- Closes the cylinder of an air gripper and seats it on a robot's adapter plate. Heights run forward from the mounting face.
- Plate: Ø52 pilot recess. On a Ø72 circle: four M5 screws at ±45° and ±135°, a 5 mm pin at 120°, M5 air connections at 15° and −105°.
- Body: Ø82 face at height 8, with a Ø57 bore running on to 13.8. M4 threads on Ø72 at 0°, 90°, 180° and 270°; the body's own 5 mm pin, also at 120°, clocks the cap. M5 threads take the plate's screws through the cap. At 15° and −105° air passages open in the face, each inside an O-ring in a Ø10 recess centred 34.5 from the axis, which seals on the cap.
- Piston: stops at height 0 on a ring from Ø38 to Ø43. Its Ø44 skirt needs room from there forward, and its Ø55.6 rim from height 13.
- Switch cables leave the body's rear face at 38.5 from the axis, at 75° and 105°. An M2.5 thread for a cable clip, as far out at −15°, must stay open.
- Load: 6.5 bar, or 1,990 N from the piston on its stop.
- Oil mist; 500 needed yearly.

The cap must locate on both sides, so it is turned from 7075-T6 with a Ø52 × 3 boss behind and a Ø56.88 spigot in front. The spigot carries an O-ring groove. The part is anodised.

A Ø45 recess goes down to height 0 and takes the piston's skirt inside the cap's own thickness. This leaves a 3 mm floor. At 6.5 bar its edge stress is about 0.75 × 0.65 × 22.5² / 3² = 27 MPa. The piston lands close to the recess wall, where the floor bends least.

M4 heads sink 4.4 mm into Ø8 counterbores, so they lie below the plate. Each screw carries at most about 500 N when the piston is on its stop. The M5 air threads are 7 mm deep and flush with the mounting face, so a ring can seal there. Two of the four notches in the rim let the switch cables out, and the one at −15° lays the clip's thread open.

The model, in CadQuery:

```python
"""Rear cap."""

from math import cos, radians, sin
import cadquery as cq

BODY_D = 82
CAP_T = 8
BOSS_D, BOSS_H, BOSS_CHAMFER = 52, 3, 0.8
EDGE = 0.3  # broken edges and the mouths of holes
LEAD = 0.5  # lead-in chamfers
PCD = 72
CAP_SCREW_ANGLES = (0, 90, 180, 270)
CAP_SCREW_M = 4
CAP_SINK_D = 8
CAP_SINK = 4.4
MOUNT_ANGLES = (-45, 45, 135, 225)
MOUNT_M = 5
DOWEL_ANGLE, DOWEL_D = 120, 5  # for ISO 2338 pins: one clocks the cap, the adapter's goes in behind it
DOWEL_FIT = 0.02
NOTCH_W, NOTCH_R = 6, 38.5
NOTCH_ANGLES, KEYHOLE_ANGLES = (-15, 75), (-75, 105)  # U-notches and round notches in the cap's rim; those at 75 and 105 let the switches' cables out, that at -15 bares the clip's thread
REAR_PORTS = {"close": 15, "open": -105}
REAR_PORT_M = 5  # M5 ports, ISO 16030, flush with the mounting face: a fitting's ring, or an O-ring let into the adapter, seals on that face
REAR_PORT_THREAD = 7
SPIGOT_D, SPIGOT_Z, SPIGOT_PLAY = 57, 12, 0.12  # the coats take 0.05 of the play
CAP_RING_Z = 10
CAP_RING_W = 2
CAP_RING_ROOT = 54.6
CAP_RECESS_D, CAP_RECESS_R = 45, 0.8
CORE = {2: 1.6, 2.5: 2.05, 3: 2.5, 4: 3.3, 5: 4.2, 6: 5}
CLEAR = {2: 2.4, 3: 3.4, 4: 4.5, 5: 5.5, 6: 6.4}
R = BODY_D / 2
REAR = cq.Plane(origin=(0, 0, 0), xDir=(1, 0, 0), normal=(0, 0, -1))


def polar(r, angle):
    return r * cos(radians(angle)), r * sin(radians(angle))


def rear(r, angles):
    """Places on a face that looks toward the robot."""
    return [polar(r, -a) for a in angles]  # the rear plane's y points along -y


SPIGOT_R = (SPIGOT_D - SPIGOT_PLAY) / 2
CAP_PROFILE = [
    (0, -BOSS_H), (BOSS_D / 2 - BOSS_CHAMFER, -BOSS_H), (BOSS_D / 2, BOSS_CHAMFER - BOSS_H), (BOSS_D / 2, 0),
    (R - EDGE, 0), (R, EDGE), (R, CAP_T - EDGE), (R - EDGE, CAP_T), (SPIGOT_R, CAP_T),
    (SPIGOT_R, CAP_RING_Z - CAP_RING_W / 2), (CAP_RING_ROOT / 2, CAP_RING_Z - CAP_RING_W / 2),
    (CAP_RING_ROOT / 2, CAP_RING_Z + CAP_RING_W / 2), (SPIGOT_R, CAP_RING_Z + CAP_RING_W / 2),
    (SPIGOT_R, SPIGOT_Z - EDGE), (SPIGOT_R - EDGE, SPIGOT_Z),
    (CAP_RECESS_D / 2 + LEAD, SPIGOT_Z), (CAP_RECESS_D / 2, SPIGOT_Z - LEAD), (CAP_RECESS_D / 2, CAP_RECESS_R)]

cap = (
    cq.Workplane("XZ")
    .polyline(CAP_PROFILE)
    .tangentArcPoint((-CAP_RECESS_R, -CAP_RECESS_R))
    .lineTo(0, 0)
    .close()
    .revolve(360, (0, 0, 0), (0, 1, 0))
)

mount_d = CLEAR[MOUNT_M]
dowel_d = DOWEL_D + DOWEL_FIT
cap = (
    cap.copyWorkplane(cq.Workplane(REAR))
    .pushPoints(rear(PCD / 2, CAP_SCREW_ANGLES))
    .cboreHole(CLEAR[CAP_SCREW_M], CAP_SINK_D, CAP_SINK)
    .pushPoints(rear(PCD / 2, MOUNT_ANGLES))
    .cskHole(mount_d, mount_d + 2 * EDGE, 90)
    .pushPoints(rear(PCD / 2, [DOWEL_ANGLE]))
    .cskHole(dowel_d, dowel_d + 2 * EDGE, 90)
    .pushPoints(rear(PCD / 2, REAR_PORTS.values()))
    .cskHole(REAR_PORT_M, REAR_PORT_M + EDGE, 90, depth=REAR_PORT_THREAD)
    .pushPoints(rear(PCD / 2, REAR_PORTS.values()))
    .hole(CORE[REAR_PORT_M])
    .pushPoints(rear(NOTCH_R, NOTCH_ANGLES + KEYHOLE_ANGLES))
    .hole(NOTCH_W)
)

notch = (
    cq.Workplane("XY")
    .box(NOTCH_W, NOTCH_W, CAP_T, centered=(False, True, False))
    .translate((NOTCH_R, 0, 0))
)
for a in NOTCH_ANGLES:
    cap = cap.cut(notch.rotate((0, 0, 0), (0, 0, 1), a))

result = cap
```
